I need the fore-and-aft member of a press station's cabinet frame. It spans the 650 mm between a front and a rear leg, both 50 mm square, and its ends close against their faces. Two sit at floor level and carry a light sheet floor. Two sit at the top, flush with the legs, under a heavy table.

Take the middle of the length as datum. On the top pair, two hollow cross members, 50 mm wide, butt against the inner face, centred 110 mm either side. The table and everything on it weigh about 4 kN. Assume one side takes half of it, as 1 kN at each cross member. The frame is never taken apart and stands in a dry hall. One part should serve all four places; we need 80 a year.

The load bends the member by 1,000 N x (325 - 110) mm = 215 N m. A 50 x 50 x 2.5 square tube in S235 has a section modulus of about 7,000 mm³, so it sees 31 MPa. It also matches the legs' width, which gives flush faces and straight weld seams.

The tube is sawn square to 650 mm, drilled in a jig, welded in and powder-coated with the frame. Since the legs close both ends, welding gas needs a way out. A Ø5 hole does that, 120 mm from the middle in the inner face. It lies at mid-height, where bending stress is lowest. On the top pair it opens into the hollow cross member that butts there, so that member needs a vent of its own.

CAD program (CadQuery, mm):

```python
"""Side tube. It lies along z, with z = 0 at the middle of its length; in the frame +x points up and +y inward."""

import cadquery as cq

DEPTH = 750
TUBE, TUBE_WALL, TUBE_R = 50, 2.5, 3
INNER_D = DEPTH - 2 * TUBE

VENT_HOLE = (0, TUBE / 2, 120)  # lets the welding gas out
VENT_D = 5
length = INNER_D

bore = cq.Workplane("XY").box(TUBE - 2 * TUBE_WALL, TUBE - 2 * TUBE_WALL, length)
vent = cq.Workplane("XZ", origin=VENT_HOLE).circle(VENT_D / 2).extrude(TUBE_WALL + 1)

tube = (
    cq.Workplane("XY")
    .box(TUBE, TUBE, length)
    .edges("|Z")
    .fillet(TUBE_R)
    .cut(bore)
    .cut(vent)
)

result = tube
```
